- Job: the outermost sheets of one stator tooth in a servo motor. Twelve teeth form a ring 55.09 mm outside with a 29 mm bore.
- Each tooth has 40 full sheets, with five of these at either end; all are 0.5 mm thick.
- Datum: motor axis, with the tooth along y.
- Full sheets: tooth 4.4 mm wide, pole shoe 6 mm wide with its back at y = 15.9, yoke starting at y = 23.8. They interlock by 1.2 mm half-shears at y = 17.5 and 22.5.
- A plastic insulator slides over each end. Its skirt, 0.8 mm thick and 2.5 mm deep, must lie flush with the full sheets' slot walls. Its peg is 1.45 mm, at y = 25.4.
- Neighbouring teeth key together at radius 26.5 by a 1 mm round tongue and groove.
- Field: up to 333 Hz.
- 12 million a year.

Twelve million sheets a year call for a high-speed press, and the alternating field for thin electrical steel, M400-50A.

The slot walls step back by the skirt's 0.8 mm, so the insulator ends flush and the wire meets no ledge. The tooth becomes 4.4 − 1.6 = 2.8 mm wide, the shoe's back moves to 15.1 mm and the yoke starts at 24.6 mm. Only ten sheets in fifty are narrowed, so the mean tooth width is (40 × 4.4 + 10 × 2.8) / 50 = 4.08 mm, a loss of 7 %.

The half-shears stay where the full sheets have them, 0.25 mm high, so the die can lock both kinds into one stack. They leave 0.8 mm of steel on either side in the narrowed tooth. A 1.5 mm hole takes the peg.

With half-shears in all ten end sheets of a tooth, the die would also lock each stack to the one before it. The first sheet blanked for each stack, at the end where the half-shears stand out, therefore has two 1.2 mm through holes in their place; the second sheet locks into these holes, and the stacks come apart. A gated pair of punches pierces them on one stroke in fifty. The program draws the sheet that serves for the other nine; with FIRST set to True it draws this first one.

The yoke's flanks carry a 0.98 mm tongue and a 1 mm groove, which lets finished teeth slide together along the axis.

The model, in build123d:

```python
"""End lamination."""

import math
from build123d import *

TEETH = 12
STATOR_D = 55
STATOR_BORE = 29
SHEET = 0.5
STATOR_SHRINK = 0.09
TOOTH_W = 4.4
SHOE_W = 6
SHOE_BACK = 15.9
YOKE_FLAT = 23.8
SLOT_R = 0.3
PEG_D = 1.5
PEG_Y = 25.4
TONGUE_D, TONGUE_PLAY, TONGUE_R = 1, 0.02, 26.5  # a tongue on one flank of the yoke and a groove in the other key the teeth into a ring
DIMPLE_D, DIMPLE_H, DIMPLES = 1.2, 0.25, [(0, 17.5), (0, 22.5)]  # half-shears, by which the sheets interlock as they leave the die
SKIRT_T = 0.8
FIRST = False  # True draws the first sheet blanked for each stack
CUT = Mode.SUBTRACT


def discs(d, centres=((0, 0),)):
    with BuildSketch() as sketch:
        with Locations(*centres):
            Circle(d / 2)
    return sketch.sketch


def pad(sketch, z0, z1, draft=0, mode=Mode.ADD, plane=Plane.XY):
    """Extrudes the sketch from z0 to z1 of the plane; with draft it narrows on the way."""
    solids = [Solid.extrude(face, (0, 0, abs(z1 - z0))) for face in sketch.faces()]
    if draft:
        solids = [s.draft(s.faces().sort_by(Axis.Z)[1:-1], Plane.XY, draft) for s in solids]
    add([(s if z1 > z0 else s.mirror(Plane.XY)).moved(plane.location * Pos(0, 0, z0)) for s in solids], mode=mode)


def pocket(sketch, z0, z1, draft=0, plane=Plane.XY):
    pad(sketch, z0, z1, draft, CUT, plane)


def polar(r, angle):
    return r * math.cos(math.radians(angle)), r * math.sin(math.radians(angle))


def tan(angle):
    return math.tan(math.radians(angle))


def tooth_outline(relief=0):
    """One tooth with its share of the yoke, along +y; the relief cuts the walls of its slots back."""
    half, outside = 180 / TEETH, (STATOR_D + STATOR_SHRINK) / 2
    tip, flank, shoe, yoke = math.sqrt((STATOR_BORE / 2) ** 2 - (SHOE_W / 2) ** 2), TOOTH_W / 2 - relief, SHOE_BACK - relief, YOKE_FLAT + relief
    side = [(SHOE_W / 2, tip), (SHOE_W / 2, shoe), (flank, shoe), (flank, yoke), (yoke * tan(half), yoke), polar(outside, 90 - half)]
    other = [(-x, y) for x, y in side]
    with BuildSketch() as flat:
        with BuildLine():
            Polyline(*side)
            ThreePointArc(side[-1], (0, outside), other[-1])
            Polyline(*other)
            ThreePointArc(other[0], (0, STATOR_BORE / 2), side[0])
        make_face()
        fillet([v for v in flat.vertices() if abs(abs(v.X) - flank) < 0.01], SLOT_R)
        add(discs(TONGUE_D - TONGUE_PLAY, [polar(TONGUE_R, 90 - half)]))
        add(discs(TONGUE_D, [polar(TONGUE_R, 90 + half)]), mode=CUT)
    return flat.sketch


relief = SKIRT_T

with BuildPart() as lamination:
    pad(tooth_outline(relief) - discs(PEG_D, [(0, PEG_Y)]), 0, SHEET)
    if FIRST:  # through holes, so that it doesn't lock to the stack before
        pocket(discs(DIMPLE_D, DIMPLES), 0, SHEET)
    else:
        pad(discs(DIMPLE_D, DIMPLES), SHEET, SHEET + DIMPLE_H)
        pocket(discs(DIMPLE_D, DIMPLES), 0, DIMPLE_H)

result = lamination.part
```
